Please design the fork that carries one wheel of a pool robot. One design serves all four places, 120,000 a year.

Datum is the axle's centre. The wheel is 50 mm across with a hub 15 mm wide. Its axle pin is 6 mm, stepping down to 5.2 mm where it snaps through the far side, with 21.3 mm between head and barb.

Above is a vertical socket, bore 10.2 mm, narrowing 0.5° a side. Its mouth is 31 mm up, or 32 mm in two places where the fork must rise 1 mm freely. It ends at 48 mm. There a side-entry clip, 2.2 mm thick with a 6.1 mm hole, retains the fork.

The fork must not swivel: two ribs 3.2 mm apart run outward, in line with the wheel, from 6 to 22 mm radius, with lower edges 32 mm up and a roof at 45 mm.

Room for the fork about the socket's axis is 24 mm each way lengthwise and 14.5 mm each way across. Put down askew, one wheel takes 60 N upward and 30 N sideways. Sand and chlorine are present.

Acetal is tough and springy and does not swell in water. Chlorine is its weak spot: it slowly attacks the surface, which can then crack under load. So order a copolymer grade that its maker rates for pool water, and try loaded forks in chlorinated water before release. One moulding replaces bracket, stem and locating pin.

Two cheeks, 23 mm wide and about 3 mm thick, leave 15.2 mm under the top plate and a little more at the axle. One bore is 6.1 mm and the other 5.3 mm, to suit the stepped pin.

A 13 mm collar bears on the socket's mouth. The 10 mm stem above follows the bore's taper and ends in a 6 mm neck, 2.4 mm high, for the clip. The side load bends a cheek most: 30 N x 26.5 mm on 23 x 3 mm gives 23 MPa, well under acetal's 60.

A 3 mm pin stands 19 mm from the axis, between the ribs. So far out, its 0.2 mm of play allows only 0.6° of turn.

The mould parts along the stem. One slide from below forms the gap and cores the stem to walls of 2.3 to 2.4 mm, and its neck to about 1.7 mm.

CAD program (build123d, mm):

```python
"""Fork. The origin is on the axle."""

import math
from build123d import *

DRAFT, RIB_DRAFT = 1, 0.6
BOWL_WALL = 3
DECK_Z = 70
SOCKET_Z = 56
STOP_Z = 57
WHEEL_R = 25
AXLE = 6
AXLE_TIP = 5.2
CHEEK_WIDTH, CHEEK_IN, CHEEK_OUT = 23, 7.6, 10.6
PLATE_Z, PLATE_THICK, PLATE_LENGTH = 26.5, 3, 43
STEM = 10
STEM_TAPER = 0.5
NECK = 6
STEM_HEAD = 8.6
CLIP_Z = DECK_Z + BOWL_WALL + 0.1
CLIP_THICK = 2.2
STOP_R = 19
STOP_PIN = 3
STOP_DEPTH = 6
LEAD_ROUND = 0.3
ALONG_X, ALONG_Y = Plane.YZ, Plane.ZX  # planes whose own z is the product's x or y


def tan(degrees):
    return math.tan(math.radians(degrees))


def outline(points, radius=0, grow=0):
    """A polygon with rounded corners, grown or shrunk all round."""
    with BuildSketch() as shape:
        with BuildLine():
            Polyline(*points, close=True)
        make_face()
        if radius:
            fillet(shape.vertices(), radius)
        if grow:
            offset(amount=grow)
    return shape.sketch


def prism(sketch, z0, z1, plane=Plane.XY):
    return Solid.extrude(sketch.face(), (0, 0, z1 - z0)).moved(plane.location * Pos(0, 0, z0))


def post(d, z0, z1, draft=DRAFT, at=(0, 0), plane=Plane.XY):
    """A round boss or hole of diameter d at z0, narrowing toward z1."""
    height, base = abs(z1 - z0), Plane((*at, z0), x_dir=(1, 0, 0), z_dir=(0, 0, z1 - z0))
    solid = Solid.make_cone(d / 2, d / 2 - height * tan(draft), height, base) if draft else Solid.make_cylinder(d / 2, height, base)
    return solid.moved(plane.location)


def rod(d, z0, z1, at=(0, 0), plane=Plane.XY):
    return post(d, z0, z1, 0, at, plane)


def turned(points, lead_in=()):
    """A profile (r, z), revolved about z; the corners of its lead-in are rounded."""
    with BuildPart() as body:
        with BuildSketch(Plane.XZ) as profile:
            add(outline(points))
            if lead_in:
                fillet([profile.vertices().sort_by_distance(corner)[0] for corner in lead_in], LEAD_ROUND)
        revolve()
    return body.part


def fork_gap(foot):
    """The room between the cheeks, down to foot."""
    top = PLATE_Z + 1
    splay = CHEEK_IN + (top - foot) * tan(RIB_DRAFT)
    return prism(outline([(-CHEEK_IN, top), (CHEEK_IN, top), (splay, foot), (-splay, foot)]), -CHEEK_WIDTH / 2, CHEEK_WIDTH / 2, ALONG_X)


def stem_core():
    step = CLIP_Z - WHEEL_R - 2.2
    return post(STEM - 4.4, PLATE_Z - 1, step).fuse(post(NECK - 3.4, step, step + 5.5))


top, shoulder, pin, pin_top = PLATE_Z + PLATE_THICK, CLIP_Z - WHEEL_R, STOP_PIN / 2, STOP_Z + STOP_DEPTH - WHEEL_R
neck, tip = shoulder + CLIP_THICK + 0.2, STEM / 2 - (CLIP_Z - SOCKET_Z) * tan(STEM_TAPER)
with BuildPart() as fork:
    with BuildSketch(Plane.XZ):
        Circle(CHEEK_WIDTH / 2)
        Rectangle(CHEEK_WIDTH, PLATE_Z + 1, align=(Align.CENTER, Align.MIN))
    extrude(amount=CHEEK_OUT, both=True)
    add(fork_gap(-CHEEK_WIDTH), mode=Mode.SUBTRACT)
    # Top plate, thickest on the parting line
    with BuildSketch(mode=Mode.PRIVATE) as plate:
        SlotOverall(PLATE_LENGTH, 2 * CHEEK_OUT)
    lozenge = [(-CHEEK_OUT, PLATE_Z + 0.15), (0, PLATE_Z), (CHEEK_OUT, PLATE_Z + 0.15), (CHEEK_OUT, top - 0.15), (0, top), (-CHEEK_OUT, top - 0.15)]
    add(prism(plate.sketch, PLATE_Z, top) & prism(outline(lozenge), -PLATE_LENGTH, PLATE_LENGTH, ALONG_X))
    for side in (1, -1):
        add(prism(outline([(side * CHEEK_OUT, 7), (side * (CHEEK_OUT + 1.2), 10), (side * (CHEEK_OUT + 1.2), top - 0.5), (side * CHEEK_OUT, top - 0.5)]), -1, 1, ALONG_X))
    # Collar, stem with its grooved tip, and the index pin
    add(turned([(0, top - 1), (STEM / 2 + 1.5, top - 1), (STEM / 2 + 1.5, SOCKET_Z - WHEEL_R), (STEM / 2, SOCKET_Z - WHEEL_R), (tip, shoulder - 0.6),
                (tip - 0.6, shoulder), (NECK / 2, shoulder), (NECK / 2, neck), (STEM_HEAD / 2, neck), (STEM_HEAD / 2, neck + 1.2),
                (NECK / 2, neck + 2.4), (0, neck + 2.4)]))
    add(turned([(0, top - 1), (pin, top - 1), (pin, pin_top - 1), (pin - 0.6, pin_top), (0, pin_top)]).moved(Pos(STOP_R, 0)))
    add([stem_core(), rod(AXLE + 0.1, 0, CHEEK_WIDTH, plane=ALONG_Y), rod(AXLE_TIP + 0.1, 0, -CHEEK_WIDTH, plane=ALONG_Y)], mode=Mode.SUBTRACT)

result = fork.part
```
